The top of a miniature gripper needs a cover that keeps dirt off the jaw guide and lets the two jaws' tabs through.

Datum: the underside, on the grip's centre, with X along the stroke. The cover lies flush in a recess 0.8 mm deep and 16.4 mm wide, which runs from X -21.2 to 19.5. The fitter lowers it over the tabs.

Each tab is 8.5 mm wide in Y. Over the full stroke, the tabs sweep from 5.5 to 13.65 mm on each side of the centre, and their root radii add 0.1 mm to each end at the underside. The jaws' backs slide 0.2 mm below the cover and reach from 4.8 to 15 mm at every position.

Two M1.6 threads in the body, at X 0 and Y ±6.2, take countersunk screws with 2.8 mm heads. No working load reaches the cover. Use is indoors and dry. We build 1,000 a year.

With no load to carry, sheet is enough. I take 0.8 mm 5052, which fills the recess flush. At 1,000 a year laser cutting needs no die and costs less than milling. The cover is then countersunk, tumbled and anodised black.

The outline is 40.3 × 16.0 mm, with 0.2 mm of gap all round for the cutting tolerance.

Two windows, 9.1 mm square, are centred 9.575 mm from the middle, the centre of each tab's sweep. They leave at least 0.3 mm round the tabs at both ends of the stroke. They reach from 5.0 to 14.1 mm, so the jaws' backs always close them from below.

The bridge between the windows is 10 mm wide and holds both screws. Their 1.8 mm holes are countersunk to 2.8 mm, which takes 0.5 mm of the sheet and leaves a 0.3 mm land under the heads.

CAD program (build123d, mm):

```python
"""Cover. Origin: on the underside, on the grip's centre; X along the stroke."""

from math import radians, tan
from build123d import *

thickness = 18
gap = 0.1               # beside a milled or turned piece
sheet_gap = 0.2         # beside a laser-cut one
drill_angle = 140
head_left, head_right = -25.3, 20.7
side_wall = 0.8
recess_w = thickness - 2 * side_wall
cover_t, plate_t = 0.8, 1.2
window, window_r = 9.1, 0.4
cover_screw_y = 6.2
cover_hole_d, cover_head_d = 1.8, 2.8
core_right = head_right - plate_t
holder_t = 4
core_left = head_left + gap + holder_t
jaw_stroke = 4
lost_motion = 0.15                  # play in the jaws' drive, which the tabs' sweep allows for
closed_span = 19
tab_t = 4
jaw_travel = jaw_stroke + lost_motion
window_x = (closed_span - tab_t + jaw_travel) / 2
sheet_w = recess_w - 2 * sheet_gap


def point_h(d):
    return d / 2 / tan(radians(drill_angle / 2))


def stepped_hole(*steps, mouth=0.0, pointed=False):
    """The room of a hole that runs down from z = 0: (diameter, depth) steps, a chamfered mouth, a drill point."""
    rim = steps[0][0] / 2
    points, level = [(0, 0), (rim + mouth, 0)], mouth
    for d, depth in steps:
        points += [(d / 2, -level), (d / 2, -depth)]
        level = depth
    points.append((0, -level - (point_h(steps[-1][0]) if pointed else 0)))
    with BuildPart(mode=Mode.PRIVATE) as hole:
        with BuildSketch(Plane.XZ):
            Polygon(*dict.fromkeys(points), align=None)
        revolve(axis=Axis.Z)
    return hole.part


def bore(hole, direction, *places):
    """Cuts that hole into the piece being built, at each place of a face that looks along direction."""
    for place in places:
        add(Plane(place, z_dir=direction) * hole, mode=Mode.SUBTRACT)


def cover_outline():
    with BuildSketch(mode=Mode.PRIVATE) as outline:
        with Locations(((core_left + core_right) / 2, 0)):
            Rectangle(core_right - core_left - 2 * sheet_gap, sheet_w)
        with GridLocations(2 * window_x, 0, 2, 1):
            RectangleRounded(window, window, window_r, mode=Mode.SUBTRACT)
        with GridLocations(0, 2 * cover_screw_y, 1, 2):
            Circle(cover_hole_d / 2, mode=Mode.SUBTRACT)
    return outline.sketch


with BuildPart() as cover:
    extrude(cover_outline(), amount=cover_t)
    sink = stepped_hole((cover_hole_d, cover_t), mouth=(cover_head_d - cover_hole_d) / 2)
    bore(sink, (0, 0, 1), *[(0, y, cover_t) for y in (-cover_screw_y, cover_screw_y)])

result = cover.part
```
